The camera of a pipe crawler tilts between two fork arms. Each arm needs an end piece that meets the pipe wall before the camera's window does. Two per crawler make 2,400 a year, plus spares that dealers fit.

Datum: the head's long axis and the arm's end face.
- The head is 84 mm round with flats 66 mm apart; the end piece continues that shape.
- A tongue projects 9 mm from the arm, from 22.5 to 26 mm off the axis. It is 62 mm high, with front corners of 2.1 mm radius.
- Two M2 threads go through the tongue from outside, 28 mm above and below the axis and 4.5 mm ahead of the end face.
- A cover on the arm's outer side ends flush with the end face. It fills the head's round from 26 mm off the axis outward, 65 mm high.
- The camera keeps within 22 mm of the axis to each side, and tilts about a cross axis 14 mm behind the end face. When it looks ahead, its face stands 15 mm ahead of the end face and reaches 39 mm above and below the head's axis.
- Load: a push of 220 N from the front, when the crawler drives into something.
- Sewage and scraping.

This is a wearing piece, so it is made of a tough plastic that slides along concrete and takes up hardly any water: black acetal, milled from bar. One shape serves both arms, turned over.

It reaches 18 mm ahead of the arm, 3 mm past the camera's face, so a flat obstacle touches the cheek first while the camera looks ahead. Tilted by more than about 5°, the camera's steel face leads with its upper or lower end, by up to 17 mm, and takes the knock itself; past about 94° the rear edge of the camera's aluminium housing does so, by up to 16 mm. The window is sunk 3 mm into the steel face, so a flat obstacle still doesn't reach it. The crawler should be driven with its camera looking ahead. The front edge is rounded 5 mm and slides off pipe joints. The inner face stands 23 mm from the axis and leaves the camera 1 mm.

A pocket fits over the tongue with 0.1 mm of play and locates the cheek. The push goes into the end face of the cover on the arm's side: 220 N on some 730 mm² is 0.3 MPa. Should that cover slip by 0.1 mm, the tongue takes over, so the cheek's screws see almost none of it. They go in from the side, with 2.5 mm of acetal under their heads and the heads sunk except for their outer edge, which stands about 0.6 mm proud of the round surface. A dealer changes a cheek with one hex key.

The part in FreeCAD (millimetres):

```python
"""Cheek, drawn in place on the left arm (+x). The head's long axis is y and forward is -y; the arm's end face is at y = -138."""

import FreeCAD as App
import Part
from FreeCAD import Vector

LEFT = Vector(1, 0, 0)
FORE = Vector(0, -1, 0)
SIDES = (-1, 1)  # below, above the axis
CLEAR = {2: 2.4, 2.5: 2.9, 3: 3.4, 4: 4.5, 5: 5.5, 6: 6.6}  # ISO 273 medium
HEAD_R, HEAD_FLAT, FORK_X, FORK_GAP = 42, 33, 26, 22.5
ARM_END = -138
CHEEK_END = -156
TONGUE_L = 9
TONGUE_Z = 31


def box(x0, x1, y0, y1, z0, z1):
    return Part.makeBox(x1 - x0, y1 - y0, z1 - z0, Vector(x0, y0, z0))


def holes(places, d, depth, bore, bore_depth):
    """Holes along -x from places, with a counterbore."""
    tools = []
    for p in places:
        tools.append(Part.makeCylinder(d / 2, depth, p, -LEFT))
        tools.append(Part.makeCylinder(bore / 2, bore_depth, p, -LEFT))
    return tools


CHEEK_BOLTS = [Vector(FORK_X, ARM_END - TONGUE_L / 2, s * 28) for s in SIDES]


def tongue(play=0):
    """The end of an arm, which a cheek covers and is screwed to."""
    y, z = ARM_END - TONGUE_L - play, TONGUE_Z + play
    solid = box(FORK_GAP, FORK_X, y, ARM_END, -z, z)
    corners = [
        e for e in solid.Edges
        if e.BoundBox.XLength > 1 and abs(e.CenterOfMass.y - y) < 1e-4
    ]
    return solid.makeFillet(2.1 + play, corners)


cheek = Part.makeCylinder(HEAD_R, ARM_END - CHEEK_END, Vector(0, ARM_END, 0), FORE)
rim = [
    e for e in cheek.Edges
    if isinstance(e.Curve, Part.Circle) and abs(e.CenterOfMass.y - CHEEK_END) < 1e-4
]
cheek = cheek.makeFillet(5, rim)
cheek = cheek.common(box(FORK_GAP + 0.5, HEAD_R + 1, CHEEK_END, ARM_END, -HEAD_FLAT, HEAD_FLAT))
cheek = cheek.cut(tongue(0.1))
for tool in holes([p + LEFT * 10 for p in CHEEK_BOLTS], CLEAR[2], 10, 4.2, 7.5):
    cheek = cheek.cut(tool)

result = cheek.removeSplitter()
Part.show(result)
```
